- Joins a robot's forearm to the hollow reducer that rolls it. 200 a year.
- Datum: the reducer's output face, z = 0, counting forward, on the common axis.
- Reducer output: 97 outside, twelve M5 threads on a 72 circle. The fixed housing's front is at z = -4; round it is a 148 bore up to z = 3.
- Forearm: flat face at z = 13, 140 across, with a centring bore of 60, 4 deep. Six M6 screws come from the front at radius 63, at 76°, 90°, 104° and opposite.
- A cable liner, 35 outside and 33 inside, enters from the rear and must be set square. Cables spread out ahead of it.
- 110 N m of peak torque, and about 90 N m of static bending.

The two screw patterns don't overlap, so the sleeve is a stepped disc that is screwed to the reducer first and takes the forearm after. It is 140 mm across. A 3 mm recess fits over the reducer's 97 mm rim and a 3 mm spigot enters the forearm's bore, so both joints are centred by turned diameters.

The twelve M5 heads must lie below the forearm's face: counterbores 7.5 mm deep hide them and leave 5.5 mm of web. The M6 threads run through the full 16 mm of the outer ring. I use C45 because that web and those threads carry the whole forearm.

The liner's socket is 35.1 mm, with a 1 mm shoulder at its end that sets the tube square. The shoulder's bore matches the liner's 33 mm, then flares to 36 where the cables spread. The rear edge stays 1 mm off the housing.

The model, in CadQuery:

```python
"""Output sleeve. Levels count forward from the robot's elbow: the reducer's output face, z = 0 in the brief, lies at z = 203 here."""

import math
import cadquery as cq


def polar(radius, angle):
    return radius * math.cos(math.radians(angle)), radius * math.sin(math.radians(angle))


CLEARANCE = 5.5  # M5
COUNTERBORE = 10
LEAD_IN = 0.5  # chamfer of every seat and spigot
SLIP = 0.04  # off a spigot's diameter

# hollow strain wave 32
J4_UNIT_OUTPUT = 97
J4_UNIT_FACE = 25
J4_UNIT_OUT_CIRCLE = 72
J4_UNIT_OUT_COUNT = 12

J4_SEAT = 178
J4_FACE = J4_SEAT + J4_UNIT_FACE
COLLAR_D = 140
COLLAR_BACK = 216
COLLAR_PILOT = 60
PILOT_H = 3
LINER_D = 35
LINER_BORE = 33
LINER_PLAY = 0.1
LINER_TO = 212
LINER_LIP, LINER_MOUTH = 1, 36  # the output sleeve's shoulder sets the liner square, and flares where the leads spread
J4_OUTPUT_SCREWS_HEAD = J4_FACE + 5.5
COLLAR_SCREWS_M = 6
COLLAR_SCREWS = [polar(63, a + b) for a in (90, 270) for b in (-14, 0, 14)]

r, pilot, recess, front = COLLAR_D / 2, (COLLAR_PILOT - SLIP) / 2, J4_UNIT_OUTPUT / 2, COLLAR_BACK + PILOT_H
bore, lip = (LINER_D + LINER_PLAY) / 2, LINER_BORE / 2

outside = [
    (pilot - LEAD_IN, front),
    (pilot, front - LEAD_IN),
    (pilot, COLLAR_BACK),
    (r - LEAD_IN, COLLAR_BACK),
    (r, COLLAR_BACK - LEAD_IN),
    (r, J4_FACE - PILOT_H),
]
inside = [
    (recess + LEAD_IN, J4_FACE - PILOT_H),
    (recess, J4_FACE - PILOT_H + LEAD_IN),
    (recess, J4_FACE),
    (bore + LEAD_IN, J4_FACE),
    (bore, J4_FACE + LEAD_IN),
    (bore, LINER_TO),
    (lip, LINER_TO),
    (lip, LINER_TO + LINER_LIP),
    (LINER_MOUTH / 2, front),
]

sleeve = (
    cq.Workplane("XZ")
    .polyline(outside + inside)
    .close()
    .revolve(360, (0, 0), (0, 1))
    # clearance holes of the output screws, counterbored down to their heads
    .copyWorkplane(cq.Workplane("XY", origin=(0, 0, COLLAR_BACK)))
    .polarArray(J4_UNIT_OUT_CIRCLE / 2, 0, 360, J4_UNIT_OUT_COUNT)
    .cboreHole(CLEARANCE, COUNTERBORE, COLLAR_BACK - J4_OUTPUT_SCREWS_HEAD)
    # threads of the collar screws, right through
    .copyWorkplane(cq.Workplane("XY", origin=(0, 0, COLLAR_BACK)))
    .pushPoints(COLLAR_SCREWS)
    .hole(COLLAR_SCREWS_M)
)

result = sleeve
```
